Design the rudder of a foam radio-controlled glider.

y runs aft from the nose, z up from the wing's underside. The hinge axis starts at y 872, z −25 and leans 8° aft. Along it from that point, the horn is at 23 mm and the hinges at 40 and 125 mm (leaves 11 × 10.5 × 0.9). The fin ends at z 140. Up to z 90 it is 10 to 8 mm thick at the axis; the trailing edge lies near y 918 to 924.

Below, an elevator hinged at y 887, z −29, with 38 mm chord, can rise 26° and must be cleared.

The horn points left. Its 14 × 16 foot and back plate are centred 12 aft of the axis, 4.5 apart on 4.2 mm bosses at 27.3 mm (8 aft) and 18.7 mm (16 aft). Throw is 25° each way, up to 34° at full servo travel. Stall push: 13.6 N, 14.75 mm off the axis. Make 20,000 a year.

The elevator decides the lower end. Raised fully, its trailing edge comes up to about z −11. The rudder's foot is therefore cut on a slope, from z −19 near the hinge to −10.4 at the trailing edge, and passes just above it.

The rest continues the fin's outline and symmetric section in bead foam, which keeps the tail light. The front edge is bevelled 36° on each side. Turned 34°, at full servo travel, it still does not touch the fin.

The servo can twist it with 13.6 N × 14.75 mm = 0.2 N m. Recesses on both faces leave 4.9 mm of foam between the horn's foot and its back plate, which the screws draw down to 4.5 mm. The lower hinge is only 17 mm above the horn and steadies it. The trailing edge is 3.2 mm, as thin as our moulds fill with a little in hand.

The part in FreeCAD (millimetres):

```python
"""Rudder."""

import math
import FreeCAD as App
import Part
from FreeCAD import Vector

DRAFT = 1  # degrees, on pockets and mouldings
SQUEEZE = 0.4  # by which screwed fittings draw into the foam before they meet
EDGE = 3.2  # trailing edges as thin as foam fills
TAIL_Z, TAIL_TOP = -29, -25  # chord plane of the tailplane, seat of the fin
FIN = [  # z, leading edge, trailing edge, thickness
    (TAIL_TOP, 772, 917, 11), (-8, 790, 918, 11), (15, 801, 919, 10.5), (50, 813, 921, 10), (90, 829, 923, 9), (118, 847, 924, 8), (133, 866, 924, 6.5), (140, 890, 918, 4.5)]
SYMMETRIC_FOIL = [(0.88, 0.58), (0.7, 0.88), (0.5, 0.99), (0.3, 1), (0.15, 0.88), (0.06, 0.64), (0.015, 0.34)]
RUDDER_Y, RUDDER_RAKE, RUDDER_HORN = 872, 8, 23
RUDDER_HINGES, RUDDER_THROW, RUDDER_FOOT = (17, 102), (-25, 25), ((868, -20), (925, -9))
OVERTRAVEL = 11  # degrees by which each bevel stands open beyond the throw, so that no servo stalls on it
HORN_BASE = (14, 16)
HORN_AFT = 12
HORN_SCREWS = [(4.3, -4), (-4.3, 4)]
HORN_GRIP = 4.5
LEAF_W, LEAF_L, LEAF_T, KNUCKLE, HINGE_GAP = 11, 10.5, 0.9, 2.4, 0.2


def sin(degrees):
    return math.sin(math.radians(degrees))


def cos(degrees):
    return math.cos(math.radians(degrees))


def tan(degrees):
    return math.tan(math.radians(degrees))


def row_at(rows, t):
    """The row at t, on smooth curves through the rows that never overshoot them."""
    knots = [r[0] for r in rows]
    rates = [[(v - u) / (t1 - t0) for u, v in zip(a[1:], b[1:])] for a, b, t0, t1 in zip(rows, rows[1:], knots, knots[1:])]
    slopes = [rates[0], *([2 * p * q / (p + q) if p * q > 0 else 0 for p, q in zip(a, b)] for a, b in zip(rates, rates[1:])), rates[-1]]
    k = min(max(sum(t > v for v in knots) - 1, 0), len(rows) - 2)
    h = knots[k + 1] - knots[k]
    f = (t - knots[k]) / h
    return (t, *((1 + 2 * f) * (1 - f) ** 2 * a + f * (1 - f) ** 2 * h * p + f * f * (3 - 2 * f) * b + f * f * (f - 1) * h * q
                 for a, b, p, q in zip(rows[k][1:], rows[k + 1][1:], slopes[k], slopes[k + 1])))


def steps(first, last, count, crowd=1.0):
    """Stations from first to last, crowded toward the first by a power."""
    return [first + (last - first) * (k / (count - 1)) ** crowd for k in range(count)]


def closed_curve(points):
    """A smooth curve through the points, closed by a straight line."""
    spline = Part.BSplineCurve()
    spline.interpolate(Points=points, Parameters=[float(k) for k in range(len(points))], PeriodicFlag=False, Tolerance=1e-6)
    return Part.Wire([spline.toShape(), Part.makeLine(points[-1], points[0])])


def symmetric_foil(lead, trail, thick, edge):
    """Points (along the chord, across it) round a symmetric section."""
    side = [(trail, edge / 2), *((lead + (trail - lead) * c, max(thick * t, 1.1 * edge * (c > 0.5)) / 2) for c, t in SYMMETRIC_FOIL)]
    return [*side, (lead, 0), *((u, -v) for u, v in side[::-1])]


def fin_skin():
    rows = [row_at(FIN, z) for z in steps(FIN[-1][0], FIN[0][0], 20, 1.5)[::-1]]
    sections = [closed_curve([Vector(v, u, z) for u, v in symmetric_foil(lead, trail, thick, EDGE)]) for z, lead, trail, thick in rows]
    return Part.makeLoft(sections, True, False, False, 8)


def span_box(x, y, z):
    """A box between two values on each axis."""
    return Part.makeBox(x[1] - x[0], y[1] - y[0], z[1] - z[0], Vector(x[0], y[0], z[0]))


# x along the hinge, y aft, the horn toward -z
RUDDER_FRAME = App.Placement(
    Vector(0, RUDDER_Y, TAIL_TOP),
    App.Rotation(Vector(0, sin(RUDDER_RAKE), cos(RUDDER_RAKE)), Vector(0, cos(RUDDER_RAKE), -sin(RUDDER_RAKE)), Vector(-1, 0, 0), "XYZ"),
) * App.Placement(Vector(RUDDER_HORN, 0, 0), App.Rotation())


def hinge_slits(places):
    """For each hinge the slit of one leaf, aft of the axis."""
    return [span_box((x - LEAF_W / 2 - 0.2, x + LEAF_W / 2 + 0.2), (-1, LEAF_L + 0.3), (-LEAF_T / 2 - 0.05, LEAF_T / 2 + 0.05)) for x in places]


def knuckle_notches(places):
    r = KNUCKLE / 2 + 0.2
    return [span_box((x - LEAF_W / 2 - 0.2, x + LEAF_W / 2 + 0.2), (-r, r), (-20, 20)) for x in places]


def seat_outline(z, grow=0.0):
    """The rounded outline of a horn's seat, open toward the hinge."""
    radius = 2.3
    x = (HORN_BASE[0] + 0.6) / 2 - radius
    aft = HORN_AFT + HORN_BASE[1] / 2 + 0.3
    front = aft - (HORN_BASE[1] + HORN_AFT) + radius
    aft -= radius
    centres = [(x, aft), (-x, aft), (-x, front), (x, front)]
    arcs = [Part.makeCircle(radius + grow, Vector(u, v, z), Vector(0, 0, 1), 90 * k, 90 * k + 90) for k, (u, v) in enumerate(centres)]
    lines = [Part.makeLine(a.Vertexes[-1].Point, b.Vertexes[0].Point) for a, b in zip(arcs, arcs[1:] + arcs[:1])]
    return Part.Wire([edge for pair in zip(arcs, lines) for edge in pair])


def control_surface(skin, frame, throw, hinges, ends):
    """The part of a skin behind a hinge line, bevelled for its throw, with hinge slits and seats for horn and back plate."""
    up, down = (abs(angle) + OVERTRAVEL for angle in throw)
    land, far, seat = 0.4, 16, HORN_GRIP / 2
    profile = [(HINGE_GAP, land), (HINGE_GAP + far * tan(up), land + far), (90, land + far), (90, -land - far),
               (HINGE_GAP + far * tan(down), -land - far), (HINGE_GAP, -land), (HINGE_GAP, land)]
    behind = Part.Face(Part.makePolygon([Vector(ends[0], y, z) for y, z in profile])).extrude(Vector(ends[1] - ends[0], 0, 0))

    cutters = hinge_slits(hinges) + knuckle_notches(hinges)
    for z, amount in [(HORN_GRIP - seat + SQUEEZE, 12), (-seat, -12)]:
        cutters.append(Part.makeLoft([seat_outline(z), seat_outline(z + amount, abs(amount) * tan(DRAFT))], True, True))
    for x, y in HORN_SCREWS:
        cutters.append(Part.makeCylinder(2.15, 30, Vector(x, HORN_AFT + y, -15)))

    matrix = frame.toMatrix()
    surface = skin.common(behind.transformed(matrix))
    for cutter in cutters:
        surface = surface.cut(cutter.transformed(matrix))
    return surface.removeSplitter()


rudder = control_surface(fin_skin(), RUDDER_FRAME, RUDDER_THROW, RUDDER_HINGES, (-40, 180))

# clears the raised elevator
foot = [*RUDDER_FOOT, (RUDDER_FOOT[1][0], TAIL_Z), (RUDDER_FOOT[0][0], TAIL_Z), RUDDER_FOOT[0]]
clearance = Part.Face(Part.makePolygon([Vector(-10, y, z) for y, z in foot])).extrude(Vector(20, 0, 0))
rudder = rudder.cut(clearance).removeSplitter()

result = rudder
Part.show(result)
```
